- Carries two pieces of 40 µm nylon cloth as a cup in the mouth of a 50 mL tube. Heights are from the tube's rim, radii from its axis.
- Tube: bore 27 to 28 mm, outside 29.3 mm, flat rim. Reach no deeper than 15 mm.
- Side cloth: conical sleeve 0.07 mm thick, bore 24.0 mm at the rim's height and 23.8 mm at 11 mm below. Its ends overlap by 2.2 mm, centred on the grip's side.
- Floor cloth: octagon 0.07 mm thick, top face 11 mm down, 23.4 mm across flats, 25 mm across rounded corners, one flat toward the grip. It hangs 1.6 mm slack and must clear a bench.
- Leave 750 mm² of cloth exposed; bury the overlap; no adhesive.
- Grip: 7 mm beyond the tube, within a 45 x 36 mm tray pocket.
- A plunger presses the floor with 3 N.
- Gamma sterilised; meets media and 70% ethanol.
- 2,000,000 a year.

Nylon cloth has to be held without adhesive, so I injection-mould the frame round both pieces and let the melt key into the weave. Stabilised medical polypropylene takes the gamma dose.

The cup is 25.5 mm outside, 0.75 mm a side clear in the tightest bore. A 1.5 mm flange seats on the rim. Only one side is drawn out for the grip, to 24 mm from the axis, because a full disc of that radius wouldn't fit the tray.

The collar holds the sleeve's top from outside, and the bottom ring encloses its lower edge. Four ribs, 2.3 mm wide at the top, enclose it on both faces, and one hides the overlap. A ledge covers the floor cloth's rim by 0.6 mm above and below, leaving 20.5 mm clear. The ring's foot ends 13 mm down, 1.93 mm below the cloth, so the slack floor clears a bench by 0.3 mm.

Sills and heads slope 0.4 mm so that the mould's slides can draw; the bore has 0.5° of draft for the core.

CAD program (build123d, mm):

```python
"""Frame. Flange with its lip, collar, ribs and bottom ring, in one moulding.

Z runs up from the underside of the ring's foot; the tube's rim is at SEAT_Z, 13 above it.
"""

from math import degrees, pi, radians, tan
from build123d import *

HEIGHT = 14.5
DRAFT = 1
BORE_DRAFT = 0.5  # of collar, sleeve and ribs, on the mould's core
EDGE_R = 0.4
SHRINK = 0.016  # of the frame; the cloth keeps its length
FLANGE_L = 39.9
FLANGE_W = 31.8
FLANGE_T = 1.5
TIP_R = 5
MOUTH_D = 24.3
MOUTH_R = 0.5  # lead-in for the pipette
CUP_D = 25.5
COLLAR_H = 1.7
RING_H = 3.1
RING_R = 0.8  # lead-in for the tube
SILL_DROP = 0.4  # sills and heads of the windows drain, and let the slides draw
FOOT_T = 1.2  # wall of the ring under its ledge
SCREEN_D = 20.5  # clear floor opening
LEDGE_COVER = 0.6  # above and below the floor mesh
LEDGE_ANGLE = 10  # its top drains toward the floor mesh, and its edges lean back as much
RIBS = 4
RIB_W = 2.3  # at the top; wider below, by the draft
RIB_COVER = 0.6  # inside the mesh; the least wall
RAMP_ANGLE = 30
MESH_T = 0.07
SLEEVE_D = 24  # bore at its top edge, which stops at the core's shoulder, under the mouth
SLEEVE_H = 11  # from there down to the floor mesh
SEAM_LAP = 1  # on the mould's core
DISC_SIDES = 8
DISC_W = 23.4  # across the flats
DISC_R = 2  # corners, 25 across
SEAT_Z = HEIGHT - FLANGE_T
PARTING_Z = HEIGHT - FLANGE_T / 2
COLLAR_Z = SEAT_Z - COLLAR_H
HEAD_Z = COLLAR_Z + SILL_DROP
SILL_Z = RING_H - SILL_DROP
FLOOR_Z = SEAT_Z - SLEEVE_H
DISC_Z = FLOOR_Z - MESH_T  # the slack floor hangs 1.6 below this, clear of the bench
TIP_X = FLANGE_L - FLANGE_W / 2
TAPER = tan(radians(DRAFT))
BORE_TAPER = tan(radians(BORE_DRAFT))
LEDGE_SLOPE = tan(radians(LEDGE_ANGLE))
CORE_D = SLEEVE_D / (1 - SHRINK)  # under its shoulder
STRIP_L = pi * (CORE_D + MESH_T) + SEAM_LAP  # along the sleeve's top edge
SLEEVE_AT = Location((0, 0, FLOOR_Z))
DISC_AT = Location((0, 0, DISC_Z))
UPRIGHT = (Align.CENTER, Align.CENTER, Align.MIN)


def cloth(z):
    """Radius to the middle of the side mesh at height z."""
    return (SLEEVE_D + MESH_T) / 2 - (SEAT_Z - z) * BORE_TAPER


def make_side_mesh():
    """A strip curled to a cone; its ends lap, unwelded, inside the rib under the lip."""
    # The 1.2 of cloth that the shrinking frame leaves slack in the windows is drawn in the lap
    lap = degrees(STRIP_L / cloth(SEAT_Z)) - 360
    with BuildPart() as sleeve:
        for top, turn in ((SLEEVE_D / 2, 360), (SLEEVE_D / 2 + MESH_T, lap)):
            foot = top - SLEEVE_H * BORE_TAPER
            with BuildSketch(Plane.XZ.rotated((0, 0, -lap / 2))):
                Polygon((foot, 0), (foot + MESH_T, 0), (top + MESH_T, SLEEVE_H), (top, SLEEVE_H), align=None)
            revolve(axis=Axis.Z, revolution_arc=turn)
    return sleeve.part


def make_floor_mesh():
    """An octagon buried in the ledge: its corners centre it in the mould's cavity, and the melt passes its flats."""
    # Its slack is drawn flat
    with BuildPart() as disc:
        with BuildSketch() as outline:
            RegularPolygon(DISC_W / 2, DISC_SIDES, major_radius=False, rotation=180 / DISC_SIDES)
            fillet(outline.vertices(), DISC_R)
        extrude(amount=MESH_T)
    return disc.part


cup, mouth, screen = CUP_D / 2, MOUTH_D / 2, SCREEN_D / 2
heel, nose = FLANGE_W / 2, TIP_X - TIP_R
flank = (nose**2 + heel**2 - TIP_R**2) / (2 * (heel - TIP_R))  # radius tangent to heel and tip
blend = Vector(nose, 0) + Vector(nose, flank - heel).normalized() * TIP_R
rib_in = SLEEVE_D / 2 - RIB_COVER
rib_top = SEAT_Z + (cup - rib_in) * tan(radians(RAMP_ANGLE))
ledge, foot = screen + LEDGE_COVER * LEDGE_SLOPE, cup - FOOT_T
under, over = DISC_Z - LEDGE_COVER, FLOOR_Z + LEDGE_COVER
root = over + (cloth(over) - ledge) * LEDGE_SLOPE
meshes = [SLEEVE_AT * make_side_mesh(), DISC_AT * make_floor_mesh()]

# Ribs, from the flange down into the ledge
with BuildPart() as ribs:
    with BuildSketch(Plane.XZ):
        Polygon((rib_in - (SEAT_Z - over) * BORE_TAPER, over), (cup - (HEAD_Z - over) * BORE_TAPER, over),
                (cup, HEAD_Z), (cup, rib_top), (rib_in, SEAT_Z), align=None)
    revolve(axis=Axis.Z)
    with BuildSketch(Plane.XY.offset(rib_top)):
        with PolarLocations(mouth, RIBS):
            Rectangle(CUP_D - SCREEN_D, RIB_W)
    extrude(amount=-HEIGHT, taper=-DRAFT, mode=Mode.INTERSECT)

with BuildPart() as frame:
    # Teardrop flange, drafted both ways from the parting line
    with BuildSketch(Plane.XY.offset(PARTING_Z)):
        with BuildLine():
            ThreePointArc((0, heel), (-heel, 0), (0, -heel))
            RadiusArc((0, heel), blend, flank)
            ThreePointArc(blend, (TIP_X, 0), (blend.X, -blend.Y))
            RadiusArc((blend.X, -blend.Y), (0, -heel), flank)
        make_face()
    extrude(amount=FLANGE_T / 2, both=True, taper=DRAFT)
    fillet(frame.faces().filter_by(Plane.XY).edges(), EDGE_R)

    # Mouth, with its lead-in
    with Locations((0, 0, SEAT_Z)):
        Cone(mouth, mouth + FLANGE_T * TAPER, FLANGE_T, align=UPRIGHT, mode=Mode.SUBTRACT)
    fillet(frame.faces().sort_by(Axis.Z)[-1].inner_wires()[0].edges(), MOUTH_R)

    # Collar, blended into the flange
    with BuildSketch(Plane.XZ):
        Polygon((cloth(COLLAR_Z), COLLAR_Z), (cup, HEAD_Z), (cup, SEAT_Z), (cloth(SEAT_Z), SEAT_Z), align=None)
    revolve(axis=Axis.Z)
    seat = frame.faces().filter_by(Plane.XY).group_by(Axis.Z)[0].sort_by(SortBy.AREA)[-1]
    fillet(seat.inner_wires()[0].edges(), EDGE_R)

    # Bottom ring: a foot, and on it the ledge that holds the floor mesh
    toe, throat, brim = (cup - SILL_Z * TAPER, 0), (foot, under), (ledge, over)
    with BuildSketch(Plane.XZ) as ring:
        Polygon(toe, (cup, SILL_Z), (cloth(RING_H), RING_H), (cloth(root), root), brim, (screen, FLOOR_Z),
                (screen, DISC_Z), (ledge, under), throat, (foot + under * TAPER, 0), align=None)
        for corner, radius in ((toe, RING_R), (throat, EDGE_R), (brim, EDGE_R)):
            fillet(ring.vertices().sort_by_distance(corner)[0], radius)
    revolve(axis=Axis.Z)
    add(ribs.part)

    # The cloth's room: the melt runs through the weave and keys to it, drawn as a plain slit
    add(meshes, mode=Mode.SUBTRACT)

result = frame.part
```
